An arm brace has to suit forearms from 260 to 290 mm long, but its telescopic strut covers a spread of only 13 mm in one setting. The strut's end is a 5.94 mm steel stub that turns in a bronze bush and is kept in by a clip. Give us loose spacers for that stub, so that the fitter can shift the strut along the arm by moving them from one side of the bush to the other. The stub's length will follow your choice.

The faces they meet are a steel shoulder 12 mm across, the bush's front collar of 10 mm, its rear end of 7.4 mm, and a clip of 9 mm. The strut pulls or pushes along the stub with 90 N at most. They run dry, next to clothing. Each brace takes two, so ten a year.

Two equal rings give three settings: both in front, one each side, both behind. With a 13 mm spread per setting, a 12 mm step leaves 1 mm of overlap, and the three together cover 13 + 2 x 12 = 37 mm. That is more than the 30 mm asked for. So each ring is 12 mm long.

The outside is 12 mm, level with the steel shoulder, so there is no step to catch a sleeve. The bore is 6.1 mm, which slides on the stub by hand, with a 0.3 mm lead-in at one end.

Acetal runs dry on bronze and steel. The smallest contact is the bush's rear end against the chamfered face: 90 N on about 8 mm² is 11 MPa, which acetal bears. The rings are turned and reamed from black bar, then faced to length, as the length sets the end play.

The model, in FreeCAD:

```python
"""Hub ring."""

import FreeCAD as App
import Part
from FreeCAD import Vector

LEAD = 0.3
FORK_D = 12
RING_LEN, RING_BORE = 12, 6.1


ring = Part.makeCylinder(FORK_D / 2, RING_LEN, Vector(0, 0, -RING_LEN))
hole = Part.makeCylinder(RING_BORE / 2, RING_LEN, Vector(0, 0, -RING_LEN))
lead_in = Part.makeCone(RING_BORE / 2, RING_BORE / 2 + LEAD, LEAD, Vector(0, 0, -LEAD))
ring = ring.cut(hole).cut(lead_in)

result = ring
Part.show(result)
```
